This is the right-hand outer skin of a benchtop heat sealer. It hides the frame and takes none of the pressing force. Datum: x from the case's middle, y back from the front moulding's rear edge, z up from the bench, all in mm.

An edge strip above has a slot that opens downwards at z 347. The slot is 3 deep, spans x 83.24 to 84.6 and ends at y 260. Screw heads on the frame stand out to x 83.1. The base's flat underside is at z 19, with M3 threads at x 70, y 50, 130 and 210. Rubber feet of 23 diameter stand at x 60, y 19 and 238.

Service staff must be able to take the cover off with the rest of the case in place. No screw should show on the side. It gets wiped with 70% ethanol, and exposed metal must be earthed through the base. Plan for 1,000 a year.

A skin that hangs in a slot at the top needs screws only at the bottom, where they are out of sight. One bend gives that. At 1,000 a year, laser cutting and folding need no large mould, and steel can be earthed through its screws, with a toothed lock washer under each head to bite through the powder coat.

The slot is 1.36 mm wide, so the sheet is 0.91 mm and keeps room for its powder coat. Its inner face lies at x 83.59, about 0.5 mm outside the frame's screw heads. The top edge reaches 2.5 mm into the 3 mm slot. To remove the cover, take out the screws, lower it past the slot's edge and pull it away.

The bottom flange turns in 19.5 mm under the base, with a 3 mm inside radius and three 3.4 mm holes. Two bites of 12.5 mm radius clear the feet by 1 mm. The sheet is 259.7 mm long: it starts 0.3 mm behind the front moulding and ends flush with the strip.

The model, in build123d:

```python
"""Right cover; x = 0 is its outer face, 84.5 from the case's middle."""

from build123d import *

DEPTH = 260
STRIP_Z = 347
COVER_X = 84.5
COVER_LAP = 2.5
T_COVER = 0.91
BASE_Z = 19
FEET, FOOT_D = [(s * 60, y) for s in (1, -1) for y in (19, 238)], 23
COVER_SCREWS = [(s * 70, y) for s in (1, -1) for y in (50, 130, 210)]
DOOR_AT = (40, 136)
DOOR_SIZE = (160, 70)
DOOR_R = 5
DOOR_GAP = (DOOR_SIZE[0] + 1, DOOR_SIZE[1] + 1, DOOR_R + 0.5)
CLEAR = {3: 3.4, 4: 4.5, 5: 5.5}
RIGHT = (1, 0, 0)
REAR = (0, 1, 0)
UP = (0, 0, 1)
DOWN = (0, 0, -1)
UNDER = (Align.CENTER, Align.CENTER, Align.MAX)
CUT = Mode.SUBTRACT


def at(point, way=UP, x_dir=None):
    """A place whose z points along way."""
    return Location(Plane(point, x_dir=x_dir or (REAR if way[0] else RIGHT), z_dir=way))


def holes(points, way, d, depth, point=False):
    """Holes in a face that looks along way; with point they end in the drill's cone."""
    with Locations(*(at(p, way) for p in points)):
        Cylinder(d / 2, depth, align=UNDER, mode=CUT)
        if point:
            with Locations((0, 0, -depth)):
                Cone(0, d / 2, 0.3 * d, align=UNDER, mode=CUT)


def door_gap():
    with Locations(DOOR_AT):
        RectangleRounded(*DOOR_GAP, mode=CUT)


def flange(corner, out, up, length, height, t, r=None):
    """A square bend and its leg; corner is the middle of the outer edge, as if it were sharp."""
    r = r or t
    with BuildSketch(Plane(corner, x_dir=out, z_dir=Vector(out).cross(Vector(up)))) as section:
        with BuildLine():
            Polyline((-t, r + t), (-t, height), (0, height), (0, r + t))
            CenterArc((-r - t, r + t), r + t, 0, -90)
            Line((-r - t, 0), (-r - t, t))
            CenterArc((-r - t, r + t), r, -90, 90)
        make_face()
    extrude(section.sketch, length / 2, both=True)


s = 1

t, r, bottom = T_COVER, 3, BASE_Z - T_COVER
with BuildPart() as cover:
    with BuildSketch(Plane.YZ):
        with Locations((0.3, bottom + r + t)):
            Rectangle(DEPTH - 0.3, STRIP_Z + COVER_LAP - bottom - r - t, align=Align.MIN)
        if s < 0:
            door_gap()
    extrude(amount=-s * t)
    flange((0, DEPTH / 2 + 0.15, bottom), DOWN, (-s, 0, 0), DEPTH - 0.3, 19.5, t, r)
    holes([(x - s * COVER_X, y, bottom) for x, y in COVER_SCREWS if x * s > 0], DOWN, CLEAR[3], t)
    holes([(x - s * COVER_X, y, bottom) for x, y in FEET if x * s > 0], DOWN, FOOT_D + 2, t)

result = cover.part
```
